The base of our camera robot has two horizontal plates, and we need the post that ties them together. The lower plate is 4 mm thick and the upper one 3 mm, with 44 mm between their facing sides. At each post both plates have a 4.5 mm hole on the same vertical line. The lower hole is countersunk for an M4 head, because nothing may stick out underneath.

The casters hang from the upper plate. If the robot is set down hard on one of them, a single post may take 206 N. The upper plate comes off for service, while the posts should stay on the lower one. Indoor use, dry. We need 240 a year.

The post sets a 44 mm gap and must take a screw at each end, so a plain round bar with two threads is enough. I turn it from drawn 6061-T6, 10 mm across, and face it to 44 mm.

Each end has an M4 thread 10 mm deep in a 13 mm drilled hole. An M4 × 12 countersunk screw through the 4 mm plate enters by 8 mm, and an M4 × 10 through the 3 mm plate by 7 mm, so neither reaches the end of its thread. Separate threads also let the upper plate come off while the lower screw holds the post.

A caster pushes the upper plate up, while most of the robot's weight hangs on the lower one, so the 206 N pulls on the post and goes through its screws. The weakest section is the M4 screw: 206 N on 8.78 mm² is about 23 MPa, which is little for steel. In the post, the shorter grip of 7 mm shears on at least half of the thread's cylinder, 44 mm², at about 5 MPa, and the 10 mm ring round the thread, 66 mm², is pulled with about 3 MPa. Both are little for 6061-T6. The end edges have 0.5 mm chamfers, so no burr keeps the post from standing square. Both ends are alike, and it can't be fitted upside down.

The model, in CadQuery:

```python
"""Spacer."""

import math
import cadquery as cq

PITCH = {2: 0.4, 3: 0.5, 4: 0.7, 5: 0.8, 6: 1.0, 8: 1.0, 12: 1.0}
POINT = math.tan(math.radians(31))  # a drill's point, per mm of radius
SPACER_D, SPACER_L, SPACER_THREAD, SPACER_DRILL = 10, 44, 10, 13


def tapped_hole(d, thread, drilled):
    """A blind thread at its major diameter, toward -z."""
    r = (d - PITCH[d]) / 2
    return (
        cq.Workplane("XZ")
        .polyline([
            (0, 0),
            (d / 2, 0),
            (d / 2, -thread),
            (r, -thread),
            (r, -drilled),
            (0, -drilled - POINT * r),
        ])
        .close()
        .revolve(360, (0, 0), (0, 1))
    )


hole = tapped_hole(4, SPACER_THREAD, SPACER_DRILL)

result = (
    cq.Workplane("XY")
    .circle(SPACER_D / 2)
    .extrude(SPACER_L)
    .edges("%CIRCLE")
    .chamfer(0.5)
    .cut(hole.translate((0, 0, SPACER_L)))
    .cut(hole.rotate((0, 0, 0), (1, 0, 0), 180))
)
```
